Between an actuator's 85 mm motor housing and its rear cover, 25.5 mm apart, a sealed ring must carry the brake, rear shaft bearing and encoder; 400 a year. Measured rearward from the front joint, with angles seen from the front: both neighbours have 72 mm bores, the front one H6 to centre the shaft; M2.5 screws on 79 mm, eight each, start at 17° (front, 30 long, 7.5 entering) and 39.5° (cover), with 2 mm dowels at 120° and 73°. The 56 mm brake seats at 14.5 (three M2.5, 50 mm circle, 0°; its 32 mm pilot enters the bearing's bore by 1.4), the 32×9 bearing ends at 25 under 150 N of spring rearward and up to 102 N of gear thrust either way, and the encoder seats at 27 (26 mm pilot, two M2.5 on 44 mm at 90°, dowel 205°). By radius and angle, 4.4 mm thick posts pass at 30.8/90°, 30.8/135° and 23.5/150°, 12, 7 and 9 wide; the wall also takes M2.5 at 26.5/±47°, M3 at 29.5/113° and a 3 mm peg at 28/180°.

One cross wall, from 14.5 to 27 mm, does most of the work. The brake seats on its front and the encoder on its back, and the bearing's 32 mm bore lies between them. A 2 mm lip stops the bearing against spring and thrust, 252 N at most, and the lip's 26 mm bore centres the encoder.

The ring is turned from aluminium 7075-T6. Front spigot, bearing seat and encoder pilot are cut in one chucking, because spigot and seat set the shaft's rear end, and the encoder must sit true to it. The front spigot is 71.995 mm for a close fit. The rear one only guides the cover and is 71.92 mm. Each has a groove for an O-ring, inside the screw circle.

The front joint's screw heads sit in open notches, 5 mm wide and 3 mm deep, milled into the rear face. The cover's threads lie midway between them. The three windows are 1.2 mm larger than their posts, so the posts pass without being forced. The front dowel's hole is drilled 2.1 mm, so the dowel clocks the ring and leaves centring to the spigot.

The model, in CadQuery:

```python
"""Brake housing. z = 0 is the front joint, and +Z points forward, toward the actuator's output.

The Z_ constants are stations in the actuator, counted from a plane 40 mm ahead of that joint.
"""

import math
import cadquery as cq

EDGE = 0.5  # outside edges and lead-ins
BREAK = 0.3  # small edges
SPIGOT_PLAY = 0.08
GEAR_PLAY = 0.005
TAP_DRILL = {2.5: 2.05, 3: 2.5, 4: 3.3, 5: 4.2, 16: 14.5}
PITCH = {2.5: 0.45, 3: 0.5, 4: 0.7, 5: 0.8, 16: 1.5}
CLEAR = {2.5: 2.9, 3: 3.4}
RUN_OUT = 3  # pitches of drilled hole under a blind thread
DRILL_POINT = 140
SPIGOT_GROOVE_W, SPIGOT_GROOVE_DEPTH = 1.3, 0.8
Z_BRAKE_JOINT = -40
Z_COVER_JOINT = -65.5
BODY_D = 85
BODY_SCREWS, BODY_PCD, BODY_THREAD, BODY_THREAD_DEPTH = 8, 79, 2.5, 8.5
BRAKE_JOINT_ANGLE = 17
COVER_JOINT_ANGLE = BRAKE_JOINT_ANGLE + 180 / BODY_SCREWS
NOTCH_W, NOTCH_DEPTH = 5, 3
SPIGOT_D, SPIGOT_L, SPIGOT_GROOVE_AT = 72, 5, 2  # both body joints
DOWEL_D = 2
DOWEL_L = 6
BRAKE_DOWEL_ANGLE, COVER_DOWEL_ANGLE = 120, 73
BRAKE_DOWEL_HOLE = (DOWEL_D + 0.1, DOWEL_L / 2 + EDGE)  # diameter, depth: this dowel only clocks, and leaves the centring to the spigot
REAR_BEARING, Z_REAR_BEARING = (15, 32, 9), -65  # 6002
REAR_LIP_D, REAR_LIP_T = 26, 2  # it stops the rear bearing, and its bore centres the encoder
Z_BRAKE = -54.5
BRAKE_ROOM_D = 68
BRAKE_PCD, BRAKE_SCREWS, BRAKE_ANGLE, BRAKE_THREAD_DEPTH = 50, 3, 0, 6
Z_WALL = Z_REAR_BEARING - REAR_LIP_T  # back of the brake housing's wall
ENCODER_PCD = 44
ENCODER_SCREWS = 2
ENCODER_ANGLE = 90
ENCODER_DOWEL_ANGLE = 205
BOARD_PCD = 53
BOARD_ANGLES = (-47, 47)
WALL_THREAD_DEPTH = 6.5  # for encoder, board and earth
PHASE_POST, THERMISTOR_POST, BRAKE_POST = (30.8, 90, 12, 3), (30.8, 135, 7, 2), (23.5, 150, 9, 2)
POSTS = [PHASE_POST, THERMISTOR_POST, BRAKE_POST]
POST_T = 4.4
POST_PLAY = 1.2
EARTH_R = 29.5
EARTH_ANGLE = 113
SADDLE_R = 28
SADDLE_ANGLE = 180
SADDLE_PEG_D = 3
SADDLE_PEG_L = 4
BRAKE_HOUSING_L = Z_BRAKE_JOINT - Z_COVER_JOINT
BRAKE_FLOOR = Z_BRAKE - Z_BRAKE_JOINT
BRAKE_WALL = Z_WALL - Z_BRAKE_JOINT
BRAKE_BACK = -BRAKE_HOUSING_L - SPIGOT_L
REAR_SEAT = Z_REAR_BEARING - Z_BRAKE_JOINT
BRAKE_HOUSING_OUTSIDE = [
    (SPIGOT_D - GEAR_PLAY, SPIGOT_L, BREAK), (SPIGOT_D - GEAR_PLAY, 0), (BODY_D, 0, EDGE),
    (BODY_D, -BRAKE_HOUSING_L, EDGE), (SPIGOT_D - SPIGOT_PLAY, -BRAKE_HOUSING_L), (SPIGOT_D - SPIGOT_PLAY, BRAKE_BACK, EDGE)]
BRAKE_HOUSING_INSIDE = [
    (BRAKE_ROOM_D, SPIGOT_L, BREAK), (BRAKE_ROOM_D, BRAKE_FLOOR), (REAR_BEARING[1], BRAKE_FLOOR, BREAK), (REAR_BEARING[1], REAR_SEAT),
    (REAR_LIP_D, REAR_SEAT), (REAR_LIP_D, BRAKE_WALL, BREAK), (BRAKE_ROOM_D, BRAKE_WALL), (BRAKE_ROOM_D, BRAKE_BACK, BREAK)]
SPIGOT_GROOVES = [(SPIGOT_D - 2 * SPIGOT_GROOVE_DEPTH, z, SPIGOT_GROOVE_W) for z in (SPIGOT_GROOVE_AT + SPIGOT_GROOVE_W, -BRAKE_HOUSING_L - SPIGOT_GROOVE_AT)]


def polar(radius, angle):
    return radius * math.cos(math.radians(angle)), radius * math.sin(math.radians(angle))


def bolt_circle(pcd, count, angle=0):
    return [polar(pcd / 2, angle + 360 * k / count) for k in range(count)]


def turned(corners):
    """A turned piece from its half section: diameter, z and, where the corner is broken, its chamfer."""
    points = []
    for k, (d, z, *edge) in enumerate(corners):
        if not edge:
            points.append((d / 2, z))
            continue
        corner = cq.Vector(d / 2, z)
        for other in (corners[k - 1], corners[(k + 1) % len(corners)]):
            side = cq.Vector(other[0] / 2, other[1]) - corner
            points.append((corner + side.normalized() * edge[0]).toTuple()[:2])
    return cq.Workplane("XZ").polyline(points).close().revolve(360, (0, 0, 0), (0, 1, 0))


def drilled_depth(thread, depth):
    return depth + RUN_OUT * PITCH[thread]


def point_length(d):
    return d / 2 / math.tan(math.radians(DRILL_POINT / 2))


def hole(contour):
    """A hole as a solid of revolution, its mouth at the origin."""
    return turned([(0, 0), *contour])


def tapped(thread, depth):
    """A blind tapped hole down from the origin, with the drilled run-out under it."""
    core, bottom = TAP_DRILL[thread], drilled_depth(thread, depth)
    return hole([(thread, 0), (thread, -depth), (core, -depth), (core, -bottom), (0, -bottom - point_length(core))])


def drilled(d, depth):
    """A blind drilled hole down from the origin."""
    return hole([(d, 0), (d, -depth), (0, -depth - point_length(d))])


def dowel_hole():
    """A reamed blind hole for half a dowel, down from the origin; the dowel stands on its floor."""
    depth = DOWEL_L / 2
    return hole([(DOWEL_D, 0), (DOWEL_D, -depth), (DOWEL_D - 0.2, -depth), (DOWEL_D - 0.2, -depth - 1), (0, -depth - 1 - point_length(DOWEL_D - 0.2))])


def front(z, places, tool):
    """Holes in a face that looks toward the output."""
    solid = tool.val()
    return cq.Workplane("XY", origin=(0, 0, z)).pushPoints(places).eachpoint(lambda loc: solid.moved(loc), True)


def back(z, places, tool):
    """Holes in a face that looks toward the rear."""
    return front(z, places, tool.rotate((0, 0, 0), (1, 0, 0), 180))


BRAKE_JOINT_HOLES = bolt_circle(BODY_PCD, BODY_SCREWS, BRAKE_JOINT_ANGLE)
COVER_JOINT_HOLES = bolt_circle(BODY_PCD, BODY_SCREWS, COVER_JOINT_ANGLE)
BRAKE_DOWEL = [polar(BODY_PCD / 2, BRAKE_DOWEL_ANGLE)]
COVER_DOWEL = [polar(BODY_PCD / 2, COVER_DOWEL_ANGLE)]
BRAKE_HOLES = bolt_circle(BRAKE_PCD, BRAKE_SCREWS, BRAKE_ANGLE)
BOARD_HOLES = [polar(BOARD_PCD / 2, angle) for angle in BOARD_ANGLES]
ENCODER_HOLES = bolt_circle(ENCODER_PCD, ENCODER_SCREWS, ENCODER_ANGLE)
ENCODER_DOWEL = [polar(ENCODER_PCD / 2, ENCODER_DOWEL_ANGLE)]
SADDLE_HOLE = [polar(SADDLE_R, SADDLE_ANGLE)]
EARTH_HOLE = [polar(EARTH_R, EARTH_ANGLE)]

ring = turned([*BRAKE_HOUSING_OUTSIDE, *reversed(BRAKE_HOUSING_INSIDE)])
for root, z, width in SPIGOT_GROOVES:
    ring = ring.cut(cq.Workplane("XY", origin=(0, 0, z)).circle(root / 2 + 2).circle(root / 2).extrude(-width))

# the open seats of the brake joint's screw heads
notches = (
    cq.Workplane("XY", origin=(0, 0, -BRAKE_HOUSING_L))
    .polarArray(BODY_PCD / 2 + NOTCH_W / 2, BRAKE_JOINT_ANGLE, 360, BODY_SCREWS)
    .slot2D(2 * NOTCH_W, NOTCH_W)
    .extrude(NOTCH_DEPTH)
)
screw_holes = cq.Workplane("XY").pushPoints(BRAKE_JOINT_HOLES).circle(CLEAR[BODY_THREAD] / 2).extrude(-BRAKE_HOUSING_L)

ring = (
    ring.cut(notches)
    .cut(screw_holes)
    .cut(back(-BRAKE_HOUSING_L, COVER_JOINT_HOLES, tapped(BODY_THREAD, BODY_THREAD_DEPTH)))
    .cut(front(0, BRAKE_DOWEL, drilled(*BRAKE_DOWEL_HOLE)))
    .cut(back(-BRAKE_HOUSING_L, COVER_DOWEL, dowel_hole()))
    .cut(front(BRAKE_FLOOR, BRAKE_HOLES, tapped(2.5, BRAKE_THREAD_DEPTH)))
    .cut(back(BRAKE_WALL, BOARD_HOLES + ENCODER_HOLES, tapped(2.5, WALL_THREAD_DEPTH)))
    .cut(back(BRAKE_WALL, EARTH_HOLE, tapped(3, WALL_THREAD_DEPTH)))
    .cut(back(BRAKE_WALL, ENCODER_DOWEL, dowel_hole()))
    .cut(back(BRAKE_WALL, SADDLE_HOLE, drilled(SADDLE_PEG_D, SADDLE_PEG_L + 1)))
)

for radius, angle, width, _ in POSTS:
    ring = ring.cut(
        cq.Workplane("XY", origin=(0, 0, BRAKE_WALL))
        .center(radius, 0)
        .slot2D(width + POST_PLAY, POST_T + POST_PLAY, 90)
        .extrude(BRAKE_FLOOR - BRAKE_WALL)
        .rotate((0, 0, 0), (0, 0, 1), angle)
    )

result = ring
```
